Each of a pool boat's two floats ends in a plug that carries a wagging paddle; two plugs a year. The datum is the paddle's upright hinge axis, on the centre line of a tube with 68 mm outside and 65 mm bore. The tube's end lies 5 mm aft of it. The tube isn't sealed: closed-cell foam ahead of the plug keeps it afloat.

The paddle's hub, 32 mm high over its bushes, turns on an 8 by 60 mm dowel. The hub's flat front, 9.5 mm ahead of the hinge, must meet a 10 mm buffer on a second such dowel at 31° either way, with up to 600 N. A cable end with an M10 x 1 thread, 19 mm long, seats its shoulder 110 mm ahead and 22.4 mm inboard, and pushes with 250 N. Its rod and guide need free space up to 84 mm ahead. The rod's upright pin, with a 7.5 mm head, is fitted from above, 24 mm inboard of the hinge.

The hinge needs a fork, the cable an anchor and the tube's foam an end stop; one turned ABS piece does all three and won't corrode. The body is 64.7 mm across, and a 72 mm collar stops it on the tube's end.

A 32.4 mm gap leaves 0.4 mm over the hub and runs to 84 mm ahead. The 26 mm of solid left there takes the cable's thread.

The buffer's dowel stands (9.5 + 5)/cos 31° = 16.9 mm ahead of the hinge. Both dowels press into 7.94 mm holes, and the tube's wall then traps them. Each lug holds 13.8 mm of dowel, so 600 N on the buffer's dowel gives 600/(2 × 13.8 × 8) = 2.7 MPa. The hinge's dowel takes the cable's push as well: √((600 cos 31° + 250)² + (600 sin 31°)²) = 824 N, or 3.7 MPa, which ABS bears easily.

The holes are made while the plug is solid, which keeps both lugs in line; the gap is milled last. A notch 7.94 mm wide lets the rod's pin in. Four pilot holes take the tube's screws, and a 32 mm bore saves weight.

The model, in build123d:

```python
"""Hinge plug."""

from math import cos, radians, sin
from build123d import *

PILOT_D = 2.2
TUBE_D = 68
TUBE_WALL = 1.5
TUBE_AFT = -745
HINGE_X, SWEEP, STOP_ANGLE = -740, 30, 31
PIN_SEAT = 7.938
HUB_FORE = 9.5
BUFFER_D = 10
STOP_X = (HUB_FORE + BUFFER_D / 2) / cos(radians(STOP_ANGLE))
COLLAR_D, COLLAR_LONG = 72, 5
PLUG_D = TUBE_D - 2 * TUBE_WALL - 0.3  # turned to suit the bore of the pipe at hand
PLUG_GAP, PLUG_FLOOR, PLUG_SCREW_XS, PLUG_PILOT_DEEP = 32.4, 84, (28, 97), 14
PLUG_AFT = TUBE_AFT - HINGE_X - COLLAR_LONG
PLUG_NOTCH, PLUG_LEAD, PLUG_BORE, PLUG_BORE_Y = 7.938, 1, 32, -10
THROW = 12
TILLER_R = THROW / sin(radians(SWEEP))
END_THREAD = 10
SWIVEL_Z = 22
TILLER_SWING = 88
END_REACH = SWIVEL_Z + TILLER_SWING
ROD_Y = 22.4  # the cable's line, inboard of the hinge
PLUG_SCREWS = [Rot(turn, 0, 0) * Pos(x, 0, TUBE_D / 2) for turn in (0, 180) for x in PLUG_SCREW_XS]

with BuildPart() as plug:
    with BuildSketch():
        r, shoulder = PLUG_D / 2, PLUG_AFT + COLLAR_LONG
        Polygon((PLUG_AFT, 0), (END_REACH, 0), (END_REACH, r - PLUG_LEAD), (END_REACH - PLUG_LEAD, r), (shoulder, r), (shoulder, COLLAR_D / 2), (PLUG_AFT, COLLAR_D / 2), align=None)
    revolve(axis=Axis.X)
    with BuildSketch(Plane.YZ.offset(PLUG_FLOOR)):
        Rectangle(2 * COLLAR_D, PLUG_GAP)
    extrude(amount=PLUG_AFT - PLUG_FLOOR, mode=Mode.SUBTRACT)
    with Locations((0, 0), (STOP_X, 0)):
        Hole(PIN_SEAT / 2)
    with Locations(*PLUG_SCREWS):
        Hole(PILOT_D / 2, PLUG_PILOT_DEEP + TUBE_WALL)
    with Locations((0, TILLER_R - PLUG_NOTCH / 2)):  # the rod's pin goes in through this notch
        Box(PLUG_NOTCH, PLUG_D, COLLAR_D, align=(Align.CENTER, Align.MIN, Align.CENTER), mode=Mode.SUBTRACT)
    with Locations(Location((END_REACH, ROD_Y, 0), (0, 90, 0))):
        Hole(END_THREAD / 2, END_REACH - PLUG_FLOOR)  # M10 x 1 for the cable's end fitting
    with Locations(Location((END_REACH, PLUG_BORE_Y, 0), (0, 90, 0))):
        Hole(PLUG_BORE / 2, END_REACH - PLUG_FLOOR)  # lightens the stern

result = plug.part
```
